- Holds one side of a removable stone grate to the wall of an auger hood.
- Datum: the machine's centre plane, and the fold at the foot of the wall. The wall is vertical and flat for 96 mm above the fold.
- The grate's side plate is stainless steel 304, 4 mm thick. It meets the wall with its outer face 80 mm from the centre plane.
- The wall has two 9 mm holes for M8, 107 mm from the centre plane, 30 and 60 mm above the fold.
- The auger's flights pass 32 mm in front of the wall.
- A jammed stone pushes the grate along the wall with 2.8 kN, up to 64 mm to either side of the centre plane. Two sides hold the grate. Pushes towards the wall go straight into it.
- Abrasive slurry.
- 120 a year.

This is a flat tab that reaches from the side plate past two screws. I cut it from the same 4 mm grade 304 as the plate it is welded to, so both heat alike.

It runs from 80 to 120 mm off the centre plane and is 56 mm high. That leaves 13 mm from each screw's centre to the outer edge and to the nearer end.

The side nearer the stone takes up to (107 + 64) / 214 = 80% of the push, or 2,240 N. The load lies in the tab's own plane, where it is stiff: 2,240 N x 27 mm / (4 x 56² / 6) = 29 MPa at the weld. Thickness is therefore no matter of strength. Keeping it thin leaves room for low screw heads under the passing flights.

The two outer corners are rounded by 4 mm, so that rags don't catch; the inner two stay square for the weld. The holes are 9 mm, like those in the wall.

The part in build123d (millimetres):

```python
"""Grate ear. x runs out from the centre plane, y up the wall from 45 above its fold, z from the wall toward the auger."""

from build123d import *

CLEAR = {3: 3.4, 6: 6.6, 8: 9, 10: 11, 12: 13.5}  # clearance holes
HOOD_T = 4
GRATE_CHEEK_W = 76
GRATE_EAR_W, GRATE_EAR, GRATE_SCREW_W, GRATE_SCREW_UP = 120, 56, 107, (30, 60)  # up the hood, from its lowest fold


def holes(points, d):
    """Round holes in the sketch that is open."""
    for x, y in points:
        add(Pos(x, y) * Face(Wire.make_circle(d / 2)), mode=Mode.SUBTRACT)


root = GRATE_CHEEK_W + HOOD_T
with BuildPart() as ear:
    with BuildSketch() as face:
        with Locations(((root + GRATE_EAR_W) / 2, 0)):
            Rectangle(GRATE_EAR_W - root, GRATE_EAR)
        fillet(face.vertices().group_by(Axis.X)[-1], 4)
        holes([(GRATE_SCREW_W, up - sum(GRATE_SCREW_UP) / 2) for up in GRATE_SCREW_UP], CLEAR[8])
    extrude(amount=HOOD_T)

result = ear.part
```
